Close behind the blade of a hand blender, one bearing holds the shaft.

- Shaft: 4.97 mm, ground stainless steel, up to 15,000 rpm, a minute or so at a time, about 50 hours in all.
- Seat: a steel bore 9.00 mm across and 8 mm deep with a shoulder behind it. The bearing must stay in it by itself and not stand out, since a seal lies on top.
- A disc pressed over the seat afterwards closes the bearing's bore by a further 0.005 mm.
- Running clearance once everything is fitted: 0.01 to 0.04 mm.
- It is never oiled again; any lubricant must be food grade.
- Warm surroundings, near boiling food.
- 200,000 a year.

Sliding speed is π x 0.005 x 250 = 3.9 m/s, in short runs and without service. Sintered bronze filled with food-grade oil suits that: warmth draws oil out of the pores, and it soaks back on cooling. Pressing and sizing also give the bore its accuracy without machining.

The outside is 9.03 mm, 0.03 mm tight in the seat, and the 8 mm length fills it flush. Pressing in takes about 0.02 mm from the bore, so it is sized to 5.02 mm. Less that and the disc's 0.005 mm, it ends at 4.995 mm, which gives 0.025 mm round the shaft.

All four edges have 0.3 mm chamfers, to lead the bush into its seat and the shaft into the bush. The 2 mm wall is easy to fill with powder.

The part in CadQuery (millimetres):

```python
"""Lower bush."""

import cadquery as cq

CHAMFER = 0.3
BUSH_BORE = 5
BUSH_D = 9
BUSH_L = 8
BUSH_PRESS, CLOSE_IN = 0.03, 0.02  # interference, and what it takes from the lower bush's bore, which is sized so much over

result = (
    cq.Workplane("XY")
    .circle((BUSH_D + BUSH_PRESS) / 2)
    .circle((BUSH_BORE + CLOSE_IN) / 2)
    .extrude(BUSH_L)
    .edges("%CIRCLE")
    .chamfer(CHAMFER)
)
```
